Close the top of an outdoor electricity meter box against driving rain, at -30 to 60 °C, and carry its conduit hub; 50,000 a year. Measured from the hub's axis and the cap's upper face, the box's open steel shell is 203 mm wide outside, with its back 42 mm behind the axis, 2.7 mm back corners and its upper edge 3 mm down; the building's wall lies 3 mm behind that back, and the front cover, 201 mm wide, has its face 43 mm in front of the axis, turns in 8.5 mm down and rises to 3 mm down, and must slide up behind the cap with 0.8 mm of play and 5.5 mm of its face overlapped. The hub, on a gasket, has four M5 screws at 66.7 x 54 mm, a hollow 60.5 mm across and a tube with a 34.2 mm throat, ending 3.2 mm up.

Rain decides the form: a shell drawn in one piece has no seams at its corners. I use 1.2 mm galvanised DX51D, spot welded to the box and then powder coated.

The skirt is 14 mm deep. That laps the front cover's face by the 5.5 mm asked and the shell by 11 mm, for the welds. Inside, it is 203 mm wide with 2.7 mm corners, so it fits the shell closely. At the back it stands 1.2 mm proud, which leaves 1.8 mm to the wall.

The wire entry is 46 mm across, clear of the hub's 34.2 mm throat. Its rim is raised 2.4 mm, so water that creeps under the gasket has to climb to get in. The rim still ends 0.8 mm below the hub's tube.

Sheet of 1.2 mm would give an M5 screw only 1.5 turns of thread. The four holes are therefore 6.4 mm, for pressed-in nuts.

The model, in CadQuery:

```python
"""Top cap."""

import cadquery as cq

T = 1.2
DRAW_R = 1.5
BOX_W = 203
CLINCH_D = 6.4
BODY_R = 1.5
SKIRT_H, CAP_FRONT, HUB_Z, HUB_HOLES = 14, 87, 42, (66.7, 54)
RIM_D, RIM_H, ENTRY_D = 53, 2.4, 46  # raised rim round the wire entry


def top_cap_form(skirt):
    return (
        cq.Workplane("XY")
        .center(0, HUB_Z + (T - CAP_FRONT) / 2)
        .rect(BOX_W + 2 * T, CAP_FRONT + T)
        .extrude(-skirt)
        .edges("|Z")
        .fillet(BODY_R + 2 * T)
        .faces(">Z")
        .edges()
        .fillet(DRAW_R + T)
        .union(cq.Workplane(obj=cq.Solid.makeCone(RIM_D / 2 + RIM_H, RIM_D / 2, RIM_H)))
        .edges("%CIRCLE")
        .filter(lambda e: e.radius() > RIM_D / 4)
        .fillet(DRAW_R + T)
        .faces("<Z")
        .shell(-T)
    )


cap = (
    top_cap_form(SKIRT_H)
    .faces(">Z")
    .workplane(origin=(0, 0, 0))
    .hole(ENTRY_D)
    .rarray(*HUB_HOLES, 2, 2)
    .hole(CLINCH_D)
)

result = cap
```
